This live shell joins the alumina insulator of a vacuum capacitor to the end plate above it, with high vacuum inside and one atmosphere of air outside. Heights run from its joint with the insulator, whose flat face spans 47.6 to 55.4 mm diameter: the coaxial end plate is 56 mm across from 38.4 mm up, with a 2 mm chamfer on its lower edge, and 57.74 mm across from 43.9 to 49.9 mm, and it must be held at 43.9 mm against 265 N of air load. A terminal plate lies on the end plate's top and may touch nothing else, and a bellows 45 mm across works inside. Both joints are made leak-tight at 730 °C in a vacuum furnace, the surface later reaches 125 °C, and 3,000 shells are made a year.

The hard part is the joint to alumina, which shrinks less than metal. From 730 °C the difference is about 0.2 mm on the radius. A 1.5 mm rim of soft copper can yield to that without cracking the ceramic. Oxygen-free copper also suits the vacuum furnace.

Turned from 60 mm bar, the shell would leave over 90% of the copper as chips, so at 3,000 a year it is deep drawn, then faced and bored. Drawing asks for rounded corners: the step's two bends have 1.5 mm, one wall, on their tight sides.

The waist is 51 mm outside and 48 mm inside, so its rim lands on the insulator's flat and clears the bellows by 1.5 mm. The mouth widens to 60 mm. Boring it to 57.8 mm leaves a 0.4 mm ledge at 43.9 mm for the end plate, and a 0.03 mm gap for braze. The shell stops at 49.5 mm, 0.4 mm short of the terminal plate.

CAD program (CadQuery, mm):

```python
"""Can."""

import cadquery as cq

BODY_D, BODY_H, WAIST_D, STEP_Z = 60, 98, 51, 85
CORNER_R, NECK_R = 3, 1.5
CERAMIC_H = 31
CERAMIC_Z = 17
WALL = 1.5
FOIL_T = 0.1
RIM_DROP = 0.4  # the can ends short, so that the terminal plate seats on solid copper
MOUTH_D, MOUTH_Z = 57.8, 92  # the can's bored seat and its ledge
CAN_Z = CERAMIC_Z + CERAMIC_H + FOIL_T
CAN_H = BODY_H - RIM_DROP - CAN_Z


def can_shell():
    step = STEP_Z - CAN_Z
    neck_in, corner_in = NECK_R + WALL, CORNER_R - WALL
    return (
        cq.Workplane("XZ")
        .moveTo(WAIST_D / 2, 0)
        .lineTo(WAIST_D / 2, step - NECK_R)
        .tangentArcPoint((NECK_R, NECK_R))
        .tangentArcPoint((CORNER_R, CORNER_R))
        .lineTo(BODY_D / 2, CAN_H)
        .lineTo(BODY_D / 2 - WALL, CAN_H)
        .lineTo(BODY_D / 2 - WALL, step + CORNER_R)
        .tangentArcPoint((-corner_in, -corner_in))
        .tangentArcPoint((-neck_in, -neck_in))
        .lineTo(WAIST_D / 2 - WALL, 0)
        .close()
        .revolve(360, (0, 0, 0), (0, 1, 0))
    )


result = (
    can_shell()
    .faces(">Z")
    .workplane(origin=(0, 0, CAN_H))
    .hole(MOUTH_D, CAN_H - (MOUTH_Z - CAN_Z))
)
```
